Where a flat three-core lead leaves a servo case, this part keeps out splashes and saves the cores from the wall's edge as the lead is bent about. The wall is 1.1 mm thick and has a notch 6.0 mm wide and 4.4 high, with 1 mm upper corners, open at the bottom seam, where a flat cover closes it; the cores are 1.4 mm across, side by side at 1.4 pitch, with their centres 2.3 mm above the seam. Inside, a circuit board leaves 0.95 mm from the wall; grease is near, and 12,000 are needed a year.

It must seal against both the notch and the lead, and bend with the lead, so it is moulded in nitrile rubber, which stands the grease.

The neck is 6.6 × 4.7 mm in a notch of 6.0 × 4.4, so it is squeezed at the sides and from above. A flange 0.8 mm thick on each side of the wall stops it from being pulled through, and the inner one still clears the board.

Three joined holes of 1.3 mm grip the 1.4 mm cores. A 0.5 mm slot between them takes the ribbon's webs.

Outside, a nose 2.2 mm long tapers from 6.6 × 4.0 to 5.8 × 3.0 mm, so that the lead bends gradually. The underside of neck and flanges is flat, for the cover to close on.

CAD program (build123d, mm):

```python
"""Grommet, drawn in its place in the case: z = 0 is the cover's underside, so the seam lies at z = 3.2; x runs outward from the case's middle, with the wall's outside at 20.25."""

from build123d import *

BODY_L = 40.5
LOW_SEAM = 3.2
WALL = 1.1
FIT = 0.05
LIP_H = 0.8
BOARD_Z = LOW_SEAM + LIP_H
BOARD_T = 0.8
BOARD_TOP = BOARD_Z + BOARD_T
CORE_D = 1.4
LEAD_Z = BOARD_TOP + CORE_D / 2
NOTCH_W, NOTCH_H, NOTCH_R, FLANGE, NOSE_L, GROMMET_SQUEEZE = 6.0, 4.4, 1.0, 0.8, 2.2, 0.3
GRIP_D, GRIP_WEB = 1.3, 0.5  # the grommet's hold on each core, and on the web between two


def notch_outline(x, out=0):
    """The grommet's notch in the end wall, open to the low seam."""
    with BuildSketch(Plane.YZ.offset(x)) as section:
        with Locations((0, LOW_SEAM)):
            Rectangle(NOTCH_W + 2 * out, NOTCH_H + out, align=(Align.CENTER, Align.MIN))
        fillet(section.vertices().group_by(Axis.Y)[-1], NOTCH_R + out)
    return section.sketch


def grip_outline(x):
    """The ribbon's way through the grommet."""
    with BuildSketch(Plane.YZ.offset(x)) as section:
        with Locations((0, LEAD_Z)):
            Rectangle(2 * CORE_D, GRIP_WEB)
            with GridLocations(CORE_D, 0, 3, 1):
                Circle(GRIP_D / 2)
    return section.sketch


inner, outer = BODY_L / 2 - WALL - FIT, BODY_L / 2
with BuildPart() as grommet:
    extrude(notch_outline(inner, GROMMET_SQUEEZE), outer - inner)
    extrude(notch_outline(inner, FLANGE), -FLANGE)
    extrude(notch_outline(outer, FLANGE), FLANGE)
    for x, width, height in ((outer + FLANGE, NOTCH_W + 0.6, NOTCH_H - 0.4), (outer + FLANGE + NOSE_L, 3 * CORE_D + 2 * FLANGE, CORE_D + 2 * FLANGE)):
        with BuildSketch(Plane.YZ.offset(x)):
            with Locations((0, LEAD_Z)):
                SlotOverall(width, height)
    loft(ruled=True)
    extrude(grip_outline(inner - FLANGE), outer - inner + 2 * FLANGE + NOSE_L, mode=Mode.SUBTRACT)

result = grommet.part
```
